This part, inside each shin of a toy robot, keeps the foot level as the knee bends.

- It joins two 3 mm steel pins, 70.5 mm apart, one in the thigh and one in the foot. The posts that hold each pin leave 7.4 mm between their faces.
- It turns up to 10 degrees each way on the upper pin and 5 on the lower.
- The knee's post, 8 mm across, stands 10 mm from the upper pin, square to the line between the pins. The ankle's stands 20 mm from the lower pin on the other side. Half way along, 15 mm are free on both sides.
- A child bending the foot puts 60 N on it, in push or pull.
- No grease; 200,000 a year, the same piece for both legs.

Push is the worse case, since a slim bar buckles. In acetal, a plain bar 3.2 mm thick and 7 mm wide has 19 mm⁴ in its plane of swing, so it would give way at π² × 2,700 × 19/70.5² = 100 N. That is thin cover over 60 N for a plastic that creeps.

A flange 2.4 mm thick, bulging to about 5 mm from the centre line at mid-length, raises the stiffness there about five times. The bar is then about as strong in that plane as across it. The flange stands on the ankle's side, away from the close knee post, and fades out toward both eyes.

The eyes are 8.4 mm across with 3.1 mm bores, and 7 mm wide, which leaves 0.4 mm between the posts. Acetal runs dry on steel. Bar, flange and eyes all draw in one direction, with the bores on core pins.

The part in build123d (millimetres):

```python
"""Shin link."""

import math
from build123d import *

def sin(angle):
    return math.sin(math.radians(angle))


def cos(angle):
    return math.cos(math.radians(angle))


def tan(angle):
    return math.tan(math.radians(angle))


def sign(value):
    return math.copysign(1, value)


def polar(centre, radius, angle):
    return centre[0] + radius * cos(angle), centre[1] + radius * sin(angle)


def bearing(start, end):
    return math.degrees(math.atan2(end[1] - start[1], end[0] - start[0]))


DRAFT = 1.5
PIN_PLAY = 0.1  # on a steel pin
KNEE = (-4, 125)
ANKLE = (8, 50)
SHIN_LINK_TOP, SHIN_LINK_FOOT = polar(KNEE, -10, 31), polar(ANKLE, 20, 31)  # crossed, so the sole stays flat
LINK_WIDTH = 7
LINK_BAR = 3.2
LINK_EYE = 8.4
LINK_FLANGE = (4.4, 2.4)
LEG_PIN = 3


def spot(axis, level, a, b):
    """A point at that level along the axis; a and b are its other two coordinates, in their order."""
    return Vector({"X": (level, a, b), "Y": (a, level, b), "Z": (a, b, level)}[axis])


def side_normals(points):
    sides = list(zip(points, [*points[1:], points[0]]))
    turn = sign(sum(p[0] * q[1] - q[0] * p[1] for p, q in sides))
    return [Vector(q[1] - p[1], p[0] - q[0]).normalized() * turn for p, q in sides]


def grown(points, by):
    """An outline of corners (a, b, radius) with its sides moved outward, all alike or each by its own amount."""
    normals, out = side_normals(points), []
    by = by if isinstance(by, list) else [by] * len(points)
    for k, (a, b, *radius) in enumerate(points):
        before, after, mean = normals[k - 1], normals[k], (by[k - 1] + by[k]) / 2
        fold = after - before
        slip = (by[k] - by[k - 1]) / max(fold.length ** 2, 0.2)
        move = (before + after) * (mean / (1 + before.dot(after))) + fold * slip
        convex = sign(after.dot(Vector(a - points[k - 1][0], b - points[k - 1][1])))
        out.append((a + move.X, b + move.Y, max(radius[0] + convex * mean, 0.3) if radius and radius[0] else 0))
    return out


def outline(points, place):
    """A closed wire round corners (a, b, radius); place puts (a, b) into space."""
    flat, marks, edges = [Vector(p[0], p[1]) for p in points], [], []
    for k, corner in enumerate(flat):
        back, on = flat[k - 1] - corner, flat[(k + 1) % len(flat)] - corner
        if len(points[k]) < 3 or not points[k][2]:
            marks.append([corner])
            continue
        half = back.get_angle(on) / 2
        shares = [0.49 if len(p) > 2 and p[2] else 0.9 for p in (points[k - 1], points[(k + 1) % len(flat)])]
        setback = min(points[k][2] / tan(half), shares[0] * back.length, shares[1] * on.length)
        middle = (back.normalized() + on.normalized()).normalized() * (setback * (1 - sin(half)) / cos(half))
        marks.append([corner + back.normalized() * setback, corner + middle, corner + on.normalized() * setback])
    marks = [[place(p.X, p.Y) for p in mark] for mark in marks]
    for mark, following in zip(marks, [*marks[1:], marks[0]]):
        edges += [Edge.make_three_point_arc(*mark)] if len(mark) == 3 else []
        edges.append(Edge.make_line(mark[-1], following[0]))
    return Wire(edges)


def prism(axis, points, start, end, draft=DRAFT, t=0):
    """An outline extruded from start to end, narrowing by the draft; t draws its sides and its end in."""
    end -= t * sign(end - start)
    wires = [outline(grown(points, -t - abs(level - start) * tan(draft)), lambda a, b: spot(axis, level, a, b)) for level in (start, end)]
    return Solid.extrude(Face(wires[0]), spot(axis, end - start, 0, 0)) if draft == 0 else Solid.make_loft(wires, True)


def turned(axis, at, profile):
    """A closed profile of corners (radius, level, rounding) revolved about the axis through at."""
    section = Face(outline(profile, lambda radius, level: spot(axis, level, at[0] + radius, at[1])))
    return Solid.revolve(section, 360, Axis(spot(axis, 0, *at[:2]), spot(axis, 1, 0, 0)))


def drum(axis, at, profile, t=0):
    """A full round body under a profile of corners (radius, level, rounding), drawn in by t."""
    closed = [(0, profile[0][1]), *profile, (0, profile[-1][1])]
    return turned(axis, at, grown(closed, [-t] * (len(closed) - 1) + [0]))


def rod(axis, at, d, start, end, draft=0):
    """A round pin or hole of diameter d at its start, narrowing by the draft."""
    return drum(axis, at, [(d / 2, start), (d / 2 - abs(end - start) * tan(draft), end)])


def cut(*tools):
    add(list(tools), mode=Mode.SUBTRACT)


def groove(points, width):
    """The outline of a band along a line of corners (a, b, radius)."""
    def edge(line):
        ways = [bearing(p, q) for p, q in zip(line, line[1:])]
        means = [ways[0], *(a + ((b - a + 180) % 360 - 180) / 2 for a, b in zip(ways, ways[1:])), ways[-1]]
        return [(*polar(p, width / 2, way + 90), (*p, 0)[2]) for p, way in zip(line, means)]
    return edge(points) + edge(points[::-1])


def pin_hole(d, start, end, lead=0.25):
    """A bore from start up to end with a lead-in at each mouth."""
    return drum("Z", (0, 0), [(d / 2 + 2 * lead, start - lead), (d / 2, start + lead), (d / 2, end - lead), (d / 2 + 2 * lead, end + lead)])


length = math.dist(SHIN_LINK_TOP, SHIN_LINK_FOOT)
head = LINK_EYE

bar, (width, thick) = groove([(2.5, 0), (length - 2.5, 0)], LINK_BAR), LINK_FLANGE
flange = [(2.7, -2.3), (length / 2, -LINK_BAR / 2 - width - 0.3, 150), (length - 2.7, -2.3), (length - 2.7, 1), (2.7, 1)]
with BuildPart() as part:
    add([prism("Z", bar, 0, LINK_WIDTH, 1), prism("Z", flange, 0, thick, 1), rod("Z", (0, 0), head, 0, LINK_WIDTH, 1),
         rod("Z", (length, 0), LINK_EYE, 0, LINK_WIDTH, 1)])
    cut(*(Pos(x, 0) * pin_hole(LEG_PIN + PIN_PLAY, 0, LINK_WIDTH) for x in (0, length)))

result = part.part
```
